- Closes the radio bay of a surface probe. Datum: its seating face and centre axis, +x toward the antenna.
- Seat: a rim 137 mm across that bulges out to a flat 42 mm wide at x = 70.5, with corners of radius 7.5, round a deck 108.8 mm across and 3 mm high. Eight M3 cap screws at radius 60.5, every 45° from +x.
- Inside: electronics to radius 52 and 16 mm high; a central tower 45.6 mm across and 27 mm high.
- An 18 mm antenna foot passes through the top at (32, 0).
- On top, a 44 mm cap with a 27 mm spigot 1.5 mm long, and seven M2 screws at radius 18.5, evenly spaced from 40°.
- Two jacks facing +x at y = ±14, 7.2 mm up, with M5 bodies 9 mm long. Their leads run inward.
- Resin is injected after closing.
- 60,000 g toward the seat; -80 °C. Four a year.

A flat lid over a 109 mm opening would sag under its own weight at 60,000 g. A shallow cone carries that load down to its wall, so the roof slopes at 23° and is only 2.1 to 2.4 mm thick. Its middle is a 3.5 mm flat for the cap's screws, 0.8 mm above the tower.

The part is milled from 6061. The bore of 109 mm centres it on the deck. The ring from there to radius 64 is needed only at screws and jacks, so pockets 10 mm deep leave a 2 mm wall elsewhere. The screws clamp a 4 mm flange, in 7 mm recesses that clear their heads.

The jacks get a solid boss 38 mm wide. Each hole is tapped 10.5 mm deep, so the whole body is held, and drilled 16 mm to let the leads into the bay. The antenna's hole has 0.1 mm a side, and a 2 mm hole admits the resin.

CAD program (CadQuery, mm):

```python
"""Cover. Its seating face lies at z = 72, with the roof above."""

import math
import cadquery as cq

EDGE, LEAD = 0.3, 0.5  # broken edges, lead-ins
PITCH = {1.6: 0.35, 2: 0.4, 2.5: 0.45, 3: 0.5, 4: 0.7, 5: 0.8, 6: 1.0}  # ISO 261 coarse
CLEAR = {1.6: 1.8, 2: 2.2, 2.5: 2.9, 3: 3.4, 4: 4.5}
JIG_POINT = 118
BULGE_AT, BULGE_CORE_R = (63, 21), 61  # the connector side's corners
SCREW_R, SCREW_ANGLES = 60.5, tuple(range(0, 360, 45))
VENT_D = 2
LIP_TOP = 72
FLANGE_R, FLANGE_TOP, COVER_R, COVER_SHOULDER, COVER_TOP, COVER_TOP_R = 68, 76, 64, 86, 103.3, 23.5
COVER_IN_R, COVER_IN_SHOULDER, COVER_IN_TOP, COVER_WALL, COVER_POCKET_TOP = 54.5, 87.8, 99.8, 2, 82
RECESS_W = 7
COVER_VENT = (45, 1)
PORT_D = 5
PORT_Z = 79.2
PORT_YS = (-14, 14)
PORT_HOLE = (16, 10.5)
PORT_BOSS_W = 38
PORT_FACE = BULGE_AT[0] + COVER_R - BULGE_CORE_R
CAP_SPIGOT_R = 13.5
CAP_SCREW_R = 18.5
CAP_SCREW_ANGLES = tuple(40 + 360 * k / 7 for k in range(7))
ANTENNA_AT = 32
FOOT_D = 18
FOOT_PLAY = 0.1


def polar(r, angle):
    return r * math.cos(math.radians(angle)), r * math.sin(math.radians(angle))


def drilled(at, d, depth, thread, lead=2, point=JIG_POINT):
    """The room that a drill leaves, going in along -x. It is tapped as deep as thread and the drill goes on at core size."""
    core = d - PITCH[d]
    tip = core / 2 / math.tan(math.radians(point / 2))
    return (
        cq.Workplane("XY", origin=at)
        .polyline([(lead, 0), (lead, d / 2), (-thread, d / 2), (-thread, core / 2), (-depth, core / 2), (-depth - tip, 0)])
        .close()
        .revolve(360, (0, 0, 0), (1, 0, 0))
    )


def plan(r, z=0):
    """The cover's plan at radius r: a circle with a flat-faced bulge for the jacks."""
    corner, (x, y) = r - BULGE_CORE_R, BULGE_AT
    turn = math.degrees(math.atan2(y, x) + math.acos(BULGE_CORE_R / math.hypot(x, y)))
    nx, ny = polar(1, turn)
    mx, my = polar(1, turn / 2)
    return (
        cq.Workplane("XY", origin=(0, 0, z))
        .moveTo(x + corner, -y)
        .lineTo(x + corner, y)
        .threePointArc((x + corner * mx, y + corner * my), (x + corner * nx, y + corner * ny))
        .lineTo(r * nx, r * ny)
        .threePointArc((-r, 0), (r * nx, -r * ny))
        .lineTo(x + corner * nx, -y - corner * ny)
        .threePointArc((x + corner * mx, -y - corner * my), (x + corner, -y))
        .close()
    )


def screw_slots(width, angles, bottom, top):
    """Slots that run outwards from the screws."""
    return (
        cq.Workplane("XY", origin=(0, 0, bottom))
        .polarArray(SCREW_R + 5, angles[0], angles[-1] - angles[0], len(angles))
        .slot2D(10 + width, width)
        .extrude(top - bottom)
    )


BLANK_R = 74.5
COVER_SLOPE = (COVER_TOP - COVER_SHOULDER) / (COVER_R - COVER_TOP_R)
COVER_PROFILE = [
    (COVER_IN_R, LIP_TOP + LEAD),
    (COVER_IN_R + LEAD, LIP_TOP),
    (BLANK_R, LIP_TOP),
    (BLANK_R, COVER_SHOULDER - (BLANK_R - COVER_R) * COVER_SLOPE),
    (COVER_TOP_R, COVER_TOP),
    (CAP_SPIGOT_R + 0.05 + EDGE, COVER_TOP),
    (CAP_SPIGOT_R + 0.05, COVER_TOP - EDGE),
    (CAP_SPIGOT_R + 0.05, COVER_IN_TOP),
    (COVER_TOP_R + 2, COVER_IN_TOP),
    (COVER_IN_R, COVER_IN_SHOULDER),
]


def cover_pocket():
    """The room inside the wall, between the bosses of the screws and of the jacks."""
    height = COVER_POCKET_TOP - LIP_TOP
    port_boss = cq.Workplane("XY", origin=(COVER_IN_R, 0, LIP_TOP)).box(
        2 * COVER_R, PORT_BOSS_W, height, centered=(False, True, False)
    )
    room = (
        plan(COVER_R - COVER_WALL, LIP_TOP)
        .extrude(height)
        .cut(screw_slots(2 * (SCREW_R - COVER_IN_R) + 1, SCREW_ANGLES, LIP_TOP, COVER_POCKET_TOP))
        .cut(port_boss)
    )
    rounded = room.faces(">Z").wires().val().offset2D(-3.2)[0].offset2D(3.2)[0]
    return cq.Workplane("XY").add(rounded).toPending().extrude(-height)


envelope = plan(FLANGE_R).extrude(FLANGE_TOP).union(plan(COVER_R).extrude(COVER_TOP))

cover = (
    cq.Workplane("XZ")
    .polyline(COVER_PROFILE)
    .close()
    .revolve(360, (0, 0, 0), (0, 1, 0))
    .intersect(envelope)
    .cut(screw_slots(RECESS_W, SCREW_ANGLES[1:], FLANGE_TOP, COVER_TOP))
    .cut(
        cq.Workplane("XY", origin=(SCREW_R, 0, FLANGE_TOP))
        .circle(RECESS_W / 2)
        .extrude(COVER_TOP - FLANGE_TOP)
    )
    .cut(cover_pocket())
)

cover = (
    cover.copyWorkplane(cq.Workplane("XY", origin=(0, 0, COVER_TOP)))
    .pushPoints([polar(SCREW_R, a) for a in SCREW_ANGLES])
    .hole(CLEAR[3])
    .pushPoints([polar(CAP_SCREW_R, a) for a in CAP_SCREW_ANGLES])
    .hole(2)
    .pushPoints([(ANTENNA_AT, 0)])
    .hole(FOOT_D + 2 * FOOT_PLAY)
    .pushPoints([COVER_VENT])
    .hole(VENT_D)
)

for y in PORT_YS:
    cover = cover.cut(drilled((PORT_FACE, y, PORT_Z), PORT_D, *PORT_HOLE))

result = cover
```
